A 15 mm tube with a 0.8 mm wall slides inside a 20 mm tube with a 0.8 mm wall. Both are welded steel tube, powder coated. I need the piece that goes on the inner tube's lower end. It keeps that end central in the outer tube, and it stops the inner tube from being pulled out.

The stop it meets is the lower end of a steel sleeve fixed in the outer tube, with a 15.5 mm bore and about 17.9 mm outside at the end. Users will pull up against it by hand, and the piece must not come off or scrape. It goes in after everything else is on the inner tube, with a small press. Yearly need: 30,000.

Sliding on steel without grease suggests acetal, and the shape suits moulding.

The head is 17.6 mm across and 8 mm long. The outer tube's bore is 18.4 mm, which leaves 0.4 mm a side for the weld seam and any coat inside. Against the 15.5 mm bore of the stop, the head overlaps by about 1 mm all round, enough to end the stroke.

A peg 14 mm long enters the inner tube's 13.4 mm bore with slight interference. Friction alone shouldn't take a user's pull, so the peg has a groove 4 mm wide and 0.6 mm deep, and the tube is crimped into it.

That groove would lock the piece in a mould that opens along its axis, so the mould parts lengthwise. Cores from both ends meet inside and leave walls of about 2 mm.

The model, in OpenSCAD:

```openscad
// Guide bush. The head below z = 0 runs in the outer tube, and ends the stroke at the steel sleeve fixed in it.

$fn = 96;
eps = 0.01;

CORE_DRAFT = 1;
TUBE_WALL = 0.8;
INNER_D = 15;
GRIP = 0.08;
// the groove that a tube is crimped into
CRIMP_W = 4;
CRIMP_DEPTH = 0.6;
INNER_SPIGOT_D = INNER_D - 2 * TUBE_WALL + GRIP;
BUSH_D = 17.6;
BUSH_L = 8;
PEG_L = 14;
PEG_WALL = 2;
HEAD_FILLET = 0.8;

// A drafted core pin that stands at height z and points up (way 1) or down (way -1).
module pin(z, way, d, length, draft = CORE_DRAFT) {
    translate([0, 0, z])
        rotate([way < 0 ? 180 : 0, 0, 0])
            translate([0, 0, -eps])
                cylinder(
                    h = length + eps,
                    r1 = d / 2 + eps * tan(draft),
                    r2 = d / 2 - length * tan(draft)
                );
}

// Its corners on a spigot of radius r, about z.
function crimp_groove(r, z) =
    let (floor_w = CRIMP_W / 2 - CRIMP_DEPTH)
    [
        [r, z - CRIMP_W / 2],
        [r - CRIMP_DEPTH, z - floor_w],
        [r - CRIMP_DEPTH, z + floor_w],
        [r, z + CRIMP_W / 2]
    ];

module bush() {
    r = INNER_SPIGOT_D / 2;
    difference() {
        rotate_extrude()
            polygon([
                [0, -BUSH_L],
                for (a = [-90 : 360 / $fn : 0])
                    [BUSH_D / 2 - HEAD_FILLET, -BUSH_L + HEAD_FILLET]
                        + HEAD_FILLET * [cos(a), sin(a)],
                [BUSH_D / 2, -0.1],
                [r, 0],
                each crimp_groove(r, PEG_L / 2),
                [r, PEG_L - 1],
                [r - 0.5, PEG_L],
                [0, PEG_L]
            ]);
        pin(PEG_L, -1, INNER_SPIGOT_D - 2 * PEG_WALL, PEG_L + 3);
        pin(-BUSH_L, 1, BUSH_D - 2 * PEG_WALL - 0.5, BUSH_L - 2.5);
    }
}

bush();
```
